A crank that closes one pole of a vacuum breaker needs a fixed axle between two steel cheeks, and 3,000 such axles are needed a year. From the crank's middle plane, the cheeks reach from 15 to 19 mm on each side and have reamed 10 mm holes, while the crank turns on two bushes of 10 mm bore that lie from 2.5 to 14.5 mm on each side. The crank swings 35° in each of 10,000 operations and loads the axle with about 2 kN, mostly from the 1.9 kN contact spring; the place is inside a closed box at -25 to +40 °C, and the axle must stay in place under shocks yet come out for repair.

The axle sees 2 kN across its length, a swinging bush on each half, and repeated shocks. I make it as a headed pin in 42CrMo4. At 3,000 a year it is turned from 14 mm bar on an automatic lathe, which also cuts the clip's groove; about 25 g of each pin goes into chips, but tools for cold heading would pay only at some tens of thousands.

Each bush puts 1 kN on the pin 8.5 mm from the middle of its cheek. That gives 1,000 x 8.5 / 97 mm³ = 88 MPa in bending, which leaves this steel a wide margin for the blow of closing.

The shank is induction-hardened and ground to 9.95 mm, because the bushes run directly on it; the 0.05 mm of play also lets it slide through both cheeks by hand. A head 14 mm across and 2.5 mm thick stops it on one side, and an E-clip in an 8 mm groove on the other. They stand 38.1 mm apart, 0.1 mm more than the cheeks, so the clip isn't squeezed. The surface is blackened.

The model, in build123d:

```python
"""Cheek pin. The head's underside lies on z = 0, 19 mm from the crank's middle plane, and the shank points to -z."""

from math import dist
from build123d import *

CHEEK_T = 4
CHEEK_Y = 15
PIN_D = 10
RUN = 0.05
CUT = Mode.SUBTRACT
ON_FLOOR = (Align.CENTER, Align.CENTER, Align.MIN)


def outline(*points):
    """A closed outline through (u, v) or (u, v, corner radius)."""
    with BuildSketch() as sketch:
        Polygon(*[p[:2] for p in points], align=None)
        for r in sorted({p[2] for p in points if len(p) > 2}):
            fillet([v for v in sketch.vertices() if any(p[2:] == (r,) and dist(p[:2], (v.X, v.Y)) < 0.001 for p in points)], r)
    return sketch.sketch


def spin(*points, mode=Mode.ADD):
    """Revolves an outline of (r, z) about z."""
    revolve(Plane.XZ * outline(*points), Axis.Z, mode=mode)


def rod(d, z0, z1, mode=Mode.ADD):
    with Locations((0, 0, min(z0, z1))):
        Cylinder(d / 2, abs(z1 - z0), align=ON_FLOOR, mode=mode)


def groove(d, z0, z1):
    spin((d / 2, z0), (d / 2 + 3, z0), (d / 2 + 3, z1), (d / 2, z1), mode=CUT)


def break_ends(part, size=0.5):
    """Chamfers the outer rims at both ends of a turned piece."""
    rims = part.edges().filter_by(GeomType.CIRCLE).group_by(Axis.Z)
    chamfer([row.sort_by(SortBy.RADIUS)[-1] for row in (rims[0], rims[-1])], size)


E_CLIPS, CLIP_GROOVES = {3.2: (7, 0.6), 5: (11, 0.7), 7: (14, 0.9), 8: (16, 1)}, {4: 3.2, 6: 5, 8: 7, 10: 8}
d = PIN_D
grip = 2 * (CHEEK_Y + CHEEK_T) + 0.1
play = RUN

with BuildPart() as part:
    rod(d + 4, 0, 2.5)
    rod(d - play, -grip - 3, 0)
    break_ends(part)
    groove(CLIP_GROOVES[d], -grip - E_CLIPS[CLIP_GROOVES[d]][1] - 0.05, -grip)

result = part.part
```
